Covers the electronics on top of a drone and holds two antenna arms. Datum: centre of the hub's top plate, z up.

- It slips over a ring 12 mm high with twenty corners on a 119.8 mm radius, one every 15° except on the x and y axes.
- M3 threads in the ring at z = 7: at x = ±25.5 on the front and back flats, and mid-width on both side flats.
- Electronics reach radius 108 up to z = 34, radius 60 up to z = 112 and radius 47 up to z = 123. Leads loop over the lower ones to about z = 70, within radius 93. All of it floats on gel mounts, and its top sways by about 1 mm per g.
- On each side, two upright plates 10 mm apart, either side of y = 0, carry an antenna 171 mm out. Their M3 bolts are at x = ±104, z = 110 and x = ±111, z = 95.
- Each antenna's lead has an SMA plug on its end, and enters through a grommet for a 9 mm hole.
- Satellite and radio receivers work underneath.

Dry outdoor use, thirty a year; it comes off often.

Receivers underneath rule out metal, and thirty a year rule out a mould. Nylon powder printing needs no supports, so ears, rib and shell come out as one piece, standing on its rim. It is then painted.

The ring's twenty corners carry on upward as six bands of flat facets, closing to a small flat at 144 mm. The wall is 1.6 mm. Its play over the ring is about 1 mm at the rim, but the lowest band leans inward and leaves about 0.5 mm at the ring's top. Printed nylon strays by about 0.3%, here 0.35 mm a side, so the corner radius at the rim is 122.4 mm. With 122 mm only 0.2 mm would be left at the ring's top, and some hoods would jam.

Each antenna hangs well outside the shell, so its plates bolt to a solid ear, 10 mm thick to fill their gap. A thin wall alone would flex there. A rib 4 mm thick and 8 deep runs over the inside from one ear to the other, and still clears the electronics at z = 123, by 11 mm in the middle and by about 6 mm at radius 47, which leaves room for their sway.

Six 3.4 mm holes meet the ring's threads. The 10 mm lead holes are in the side facets, below the ears. A 9 mm hole, which the grommets are meant for, would stop the SMA plugs, whose 8 mm nuts measure 9.2 mm over the corners. So whoever chooses the grommets is asked for ones that fit a 10 mm hole, slit down one side to go round the lead once its plug is through.

CAD program (CadQuery, mm):

```python
"""Hood."""

import math
import cadquery as cq

CLEAR = {2: 2.2, 2.5: 2.9, 3: 3.4, 4: 4.5}
HOOD_RINGS = [(122.4, 0), (120, 60), (113, 86), (99, 109), (76, 128), (48, 140), (22, 144)]  # the first leaves 0.5 of play at the ring's top
FACET, HOOD_WALL = 15, 1.6
ARCH_T, ARCH_DEPTH, ARCH_FOOT = 4, 8, 40  # a rib inside, from one ear to the other
HOOD_FLAT = HOOD_RINGS[0][0] * math.cos(math.radians(FACET))
HOOD_SCREW_X, HOOD_SCREW_Z = 25.5, 7
EAR_T, EAR_OUTLINE = 10, [(86, 112), (108, 115), (116, 92), (104, 84)]
TRUSS_FOOT = [(104, 110), (111, 95)]
ANTENNA_LEAD_D, ANTENNA_LEAD_Y = 10, 16  # hole for each antenna's lead; its SMA plug is 9.2 over the corners
X = cq.Vector(1, 0, 0)
Y = cq.Vector(0, 1, 0)


def polar(radius, angle):
    return radius * math.cos(math.radians(angle)), radius * math.sin(math.radians(angle))


def drills(places, d, depth):
    """Cylinders that go in from each point, against its way."""
    return cq.Compound.makeCompound([cq.Solid.makeCylinder(d / 2, depth, point, way * -1) for point, way in places])


HOOD_SCREWS = [(cq.Vector(sx * HOOD_SCREW_X, sy * HOOD_FLAT, HOOD_SCREW_Z), Y * sy) for sy in (1, -1) for sx in (1, -1)]
THUMB_SCREWS = [(cq.Vector(s * HOOD_FLAT, 0, HOOD_SCREW_Z), X * s) for s in (1, -1)]
BAND_FOOT, BAND_HEAD = (cq.Vector(r * math.cos(math.radians(FACET)), ANTENNA_LEAD_Y, z) for r, z in HOOD_RINGS[1:3])
BAND_MIDDLE, BAND_WAY = (BAND_FOOT + BAND_HEAD) * 0.5, Y.cross(BAND_HEAD - BAND_FOOT)
ANTENNA_LEADS = [(cq.Vector(s * BAND_MIDDLE.x, BAND_MIDDLE.y, BAND_MIDDLE.z), cq.Vector(s * BAND_WAY.x, 0, BAND_WAY.z)) for s in (1, -1)]


def facets(radius):
    """Facets of equal angle, with a double one at the front, the back and each side."""
    return [polar(radius, a) for a in range(0, 360, FACET) if a % 90]


def hood_body(wall):
    """The hood's outside, or with a wall its inside."""
    points = [(-1, -2 * HOOD_WALL), (HOOD_RINGS[0][0], -2 * HOOD_WALL), *HOOD_RINGS, (-1, HOOD_RINGS[-1][1])]
    profile = cq.Wire.makePolygon([cq.Vector(x, y, 0) for x, y in points], close=True)
    if wall:
        profile = profile.offset2D(-wall, "intersection")[0]
    rings = sorted(((v.X, v.Y) for v in profile.Vertices() if v.X > HOOD_RINGS[-1][0] / 2 and v.Y > -HOOD_WALL / 2), key=lambda ring: ring[1])
    rings[0] = (rings[0][0], 0)
    wires = [cq.Wire.makePolygon([cq.Vector(x, y, height) for x, y in facets(radius)], close=True) for radius, height in rings]
    return cq.Workplane(obj=cq.Solid.makeLoft(wires, True))


room = (
    hood_body(HOOD_WALL)
    .cut(
        cq.Workplane("XY", origin=(0, 0, ARCH_FOOT))
        .box(2 * HOOD_FLAT, ARCH_T, HOOD_RINGS[-1][1], centered=(True, True, False))
    )
    .union(hood_body(HOOD_WALL + ARCH_DEPTH))
)

ear_plane = cq.Workplane("XZ", origin=(0, EAR_T / 2, 0))
ear = (
    ear_plane.polyline(EAR_OUTLINE).close().extrude(EAR_T)
    .edges("|Y").fillet(3)
    .cut(
        cq.Workplane("XZ", origin=(0, EAR_T / 2, 0))
        .pushPoints(TRUSS_FOOT).circle(CLEAR[3] / 2).extrude(EAR_T)
    )
)

hood = (
    hood_body(0)
    .union(ear)
    .union(ear.rotate((0, 0, 0), (0, 0, 1), 180))
    .cut(room)
    .cut(cq.Workplane(obj=drills(HOOD_SCREWS + THUMB_SCREWS, CLEAR[3], 2 * HOOD_WALL)))
    .cut(cq.Workplane(obj=drills(ANTENNA_LEADS, ANTENNA_LEAD_D, 2 * HOOD_WALL)))
)

result = hood
```
